A small roller at the end of a swinging steel arm opens the gripper of a strapping tool. This part carries the roller on one side of the arm and stays in the arm for good.

- Arm: 7.94 mm thick, with a 5.0 mm hole; the steel round the hole is 9.6 mm across.
- Roller: 6.0 mm bore, 12 mm outside, 7 mm long. It must turn freely and stay on.
- A lever rolls over the roller and must not touch this part.
- Load: up to 530 N across the axis, at the roller's middle.
- Room beside the arm: 6 mm on the plain side, 12 mm on the roller's side.
- It must not loosen or turn out under repeated knocks.
- 4,000 a year.

The joint is permanent and gets knocked, so the axle is riveted instead of screwed. That needs a soft steel, C10C, turned with a plain tail that is set into a dome 8 mm across and 2.4 mm high.

The 4.95 mm shank fills the arm's hole. Where the roller begins, the axle steps up to 5.9 mm. The step bears on the arm, so riveting clamps the arm and not the roller, which keeps 0.3 mm of end play.

A head 8.5 mm across and 1.5 mm thick retains the roller and stays well inside its 12 mm, out of the lever's way.

The load acts about 3.65 mm from the arm's face and bends the shank with 530 x 3.65 = 1.9 N m. Over a section modulus of 11.9 mm³ that makes 163 MPa, the highest stress in the part.

The part in CadQuery (millimetres):

```python
"""Roller axle."""

import math

import cadquery as cq

PLAY = 0.1
PLATE_T = 7.94
RELEASE_Y = -7.2
RELEASE_FAR = RELEASE_Y + PLATE_T
ROLLER_BORE = 6
ROLLER_L = 7
AXLE_D = 5
AXLE_HEAD = (8.5, 1.5)
DOME = (8, 2.4)

shank, journal, head = AXLE_D - 0.05, ROLLER_BORE - PLAY, RELEASE_FAR + ROLLER_L + 0.3

d, high = DOME
dome_r = ((d / 2) ** 2 + high**2) / (2 * high)
half = math.asin(d / 2 / dome_r) / 2
crown = RELEASE_Y - high

result = (
    cq.Workplane("XY")
    .moveTo(0, crown)
    .threePointArc(
        (dome_r * math.sin(half), crown + dome_r * (1 - math.cos(half))),
        (d / 2, RELEASE_Y),
    )
    .lineTo(shank / 2, RELEASE_Y)
    .lineTo(shank / 2, RELEASE_FAR)
    .lineTo(journal / 2, RELEASE_FAR)
    .lineTo(journal / 2, head)
    .lineTo(AXLE_HEAD[0] / 2, head)
    .lineTo(AXLE_HEAD[0] / 2, head + AXLE_HEAD[1])
    .lineTo(0, head + AXLE_HEAD[1])
    .close()
    .revolve(360, (0, 0, 0), (0, 1, 0))
)
```
